- Carries the pointer of a dial instrument and turns it once for full scale.
- Levels below run forward from the axis of the instrument's measuring spindle.
- Two brass wheels mesh with it, each of 58 teeth, module 0.3, 20°, with its teeth shifted inward by 0.4 module. Their axes are 10.35 mm away, and they occupy levels 5.3 to 6.8, with up to 0.15 mm of float each way.
- It runs in ruby jewels with 1.0 mm bores. Their inner faces are at levels 4.5 and 9.5.
- The pointer's brass hub has a 0.95 mm H7 bore and occupies levels 13.5 to 16.0. It is fitted last, from the front, must start easily by hand and must come off for repair.
- Torque at the hub: an estimated 7 N mm when the mechanism snaps back.
- Quantity: 8,000 a year.

Centres of 10.35 mm at module 0.3 make 69 teeth in all, which leaves 11 here. Shifting them outward by 0.4 module matches the wheels and avoids undercut.

The teeth span levels 4.9 to 7.2, so they overlap the wheels by 0.4 mm each side. That exceeds the 0.3 mm that both arbors can float apart. The arbor beside them is 2 mm, below the tooth root, so the hob runs out freely.

The front pivot, 0.965 mm, simply continues to level 16.0 and carries the hub. Its last 2 mm tapers at 1:100 to 0.945 mm, so the hub starts by hand. The final 0.5 mm of push brings it onto the full diameter for grip. Torsion at 7 N mm is 16 x 7 / (π x 0.965³) = 40 N/mm².

O1 steel is turned, hobbed, hardened to 56 HRC and ground on the pivots.

The model, in build123d:

```python
"""Centre pinion."""

from math import acos, cos, degrees, pi, radians, sin, tan
from build123d import *

EDGE = 0.3
MODULE, PRESSURE_ANGLE, BACKLASH = 0.3, 20, 0.03
SHIFT = 0.4  # the pinions are shifted out, the wheels in
CENTRE_TEETH = 11
ARBOR_D = 2
PIVOT_D, PIVOT_L, END_SHAKE = 0.965, 1.2, 0.15
HAND_TAPER, HAND_TAPER_L = 1 / 100, 2  # the end of the centre pivot, which takes the pointer's hub
PLATE_SEAT = 9.5
BRIDGE_FACE = 4.5
COLLAR_BACK = 4.9
CENTRE_TEETH_FRONT = 7.2
POINTER_BACK = 15.2
POINTER_T = 0.2
HUB_H = 0.6
HUB_LEVEL = POINTER_BACK + POINTER_T


def polar(r, angle):
    return (r * cos(radians(angle)), r * sin(radians(angle)))


def outline(corners, ease=fillet):
    """A face through corners (x, y) or (x, y, size of the rounding or chamfer)."""
    with BuildSketch() as face:
        with BuildLine():
            Polyline([c[:2] for c in corners], close=True)
        make_face()
        for x, y, size in (c for c in corners if len(c) == 3):
            ease(face.vertices().sort_by_distance((x, y, 0))[0], size)
    return face.sketch


def half_section(*corners):
    """The face to revolve about z, through corners (diameter, z) or (diameter, z, chamfer)."""
    return Plane.XZ * outline([(d / 2, *rest) for d, *rest in corners], chamfer)


def gear(teeth, shift, z):
    """The section of an involute gear at height z, with a tooth on +x."""
    pitch_r = MODULE * teeth / 2
    base_r, root_r, tip_r = pitch_r * cos(radians(PRESSURE_ANGLE)), pitch_r + (shift - 1.25) * MODULE, pitch_r + (shift + 1) * MODULE
    foot_r, thickness = max(base_r, root_r), MODULE * (pi / 2 + 2 * shift * tan(radians(PRESSURE_ANGLE))) - BACKLASH

    def involute(r):
        roll = acos(min(base_r / r, 1))
        return tan(roll) - roll

    def flank(r, tooth, side):
        half = thickness / (2 * pitch_r) + involute(pitch_r) - involute(r)
        return polar(r, 360 * tooth / teeth + side * degrees(half))

    with BuildSketch(Plane.XY.offset(z)) as face:
        with BuildLine():
            for tooth in range(teeth):
                for side in (-1, 1):
                    ThreePointArc([flank(r, tooth, side) for r in (foot_r, (foot_r + tip_r) / 2, tip_r)])
                    if root_r < base_r:
                        Line(flank(root_r, tooth, side), flank(base_r, tooth, side))
                RadiusArc(flank(tip_r, tooth, -1), flank(tip_r, tooth, 1), -tip_r)
                RadiusArc(flank(root_r, tooth, 1), flank(root_r, tooth + 1, -1), -root_r)
        make_face()
    return face.sketch


def arbor(back_jewel, steps, tip=((PIVOT_D, PLATE_SEAT - END_SHAKE + PIVOT_L, 0.1),)):
    """The half section of an arbor, in levels: a pivot at each end, and steps (diameter, level) between the shoulders."""
    back, front = back_jewel + END_SHAKE, PLATE_SEAT - END_SHAKE
    return half_section((0, back - PIVOT_L), (PIVOT_D, back - PIVOT_L, 0.1), (PIVOT_D, back), (ARBOR_D, back), *steps,
                        (steps[-1][0] if steps else ARBOR_D, front, EDGE / 2), (PIVOT_D, front), *tip, (0, tip[-1][1]))


end = HUB_LEVEL + HUB_H
with BuildPart() as pinion:
    revolve(arbor(BRIDGE_FACE, [], [(PIVOT_D, end - HAND_TAPER_L), (PIVOT_D - HAND_TAPER * HAND_TAPER_L, end, 0.1)]))
    extrude(gear(CENTRE_TEETH, SHIFT, COLLAR_BACK), CENTRE_TEETH_FRONT - COLLAR_BACK)

result = pinion.part
```
